This closure for an instrument's junction box also carries its cable connector, and must keep out oil mist and splashing water. The box's edge is the datum: 50 × 40 outside, an opening of 42 × 32 with 8 mm corners, and four M3 threads, 7 deep, on a 42 × 32 rectangle, under a gasket that is 0.85 thick when squeezed. The connector, centred, has a square flange of 23.8 with four 3.2 mm holes on an 18.26 square. It stands 12.6 forward of its own gasket (0.65 squeezed), and behind the flange a 14.3 mm body and its solder cups reach back 8.5. Everything must end within 25 mm of the box's edge. The closure comes off once a year for adjustment. We make 100 instruments a year, with one on each.

Of the 25 mm available, the gaskets and the connector take 14.1, so the plate can be up to 10.9 mm thick. I use 10, and need most of it. The connector's four M3 threads must be blind, or water could follow them inside; drilled 8.5 mm deep plus the point, they leave 1 mm of floor. The solder cups also end within the plate's thickness, so they stay clear of what is in the box.

It is a slice of 50 × 40 aluminium flat bar, milled and anodised, and so matches the box's outline without work on the sides. A 15 mm hole passes the connector's body.

Four 3.4 mm holes take M3 × 16 screws, which enter the box by about 5 mm. They lie outside the opening, where the gasket closes round each. Their heads, 5.5 mm across, clear the connector's flange by 8 mm, so the lid comes off with the connector in place. The outer edges are chamfered 0.5 mm.

The part in CadQuery (millimetres):

```python
"""Lid. z = 0 is its inner face, on the squeezed gasket and so 0.85 outside the box's edge; z points outward."""

import cadquery as cq
from math import radians, tan

EDGE, MOUTH = 0.5, 0.3  # chamfers on the front's outer edges and at the threads
CARBIDE_POINT = 140
BOX_W = 50
BOX_H = 40
BOX_WALL = 4
LID_T = 10
SMALL_SCREW_D, SMALL_CLEAR = 3, 3.4  # the connector's threads, and the holes for the lid's own screws
SMALL_HOLE = dict(d=SMALL_SCREW_D, depth=7, drill=2.5, drill_depth=8.5)  # blind, to keep water out of the box
PLATE_HOLES = 18.26
PORT_D = 15
POCKET_W, POCKET_H = BOX_W - 2 * BOX_WALL, BOX_H - 2 * BOX_WALL


def blind_hole(d, depth, drill, drill_depth, angle=CARBIDE_POINT):
    """A tapped or reamed hole below z = 0, with its chamfer and the drilled hole under it."""
    point = drill / 2 / tan(radians(angle / 2))
    return (
        cq.Workplane("XZ")
        .polyline([
            (0, 0),
            (d / 2 + MOUTH, 0),
            (d / 2, -MOUTH),
            (d / 2, -depth),
            (drill / 2, -depth),
            (drill / 2, -drill_depth),
            (0, -drill_depth - point),
        ])
        .close()
        .revolve(360, (0, 0), (0, 1))
    )


screw_hole = blind_hole(**SMALL_HOLE).val()
port_screws = (
    cq.Workplane("XY", origin=(0, 0, LID_T))
    .rarray(PLATE_HOLES, PLATE_HOLES, 2, 2)
    .eachpoint(lambda loc: screw_hole.moved(loc), True)
)

lid = (
    cq.Workplane("XY")
    .box(BOX_W, BOX_H, LID_T, centered=(True, True, False))
    .faces(">Z").edges().chamfer(EDGE)
    .faces(">Z").workplane(origin=(0, 0, LID_T))
    .hole(PORT_D)
    .rarray(POCKET_W, POCKET_H, 2, 2)
    .hole(SMALL_CLEAR)
    .cut(port_screws)
)

result = lid
```
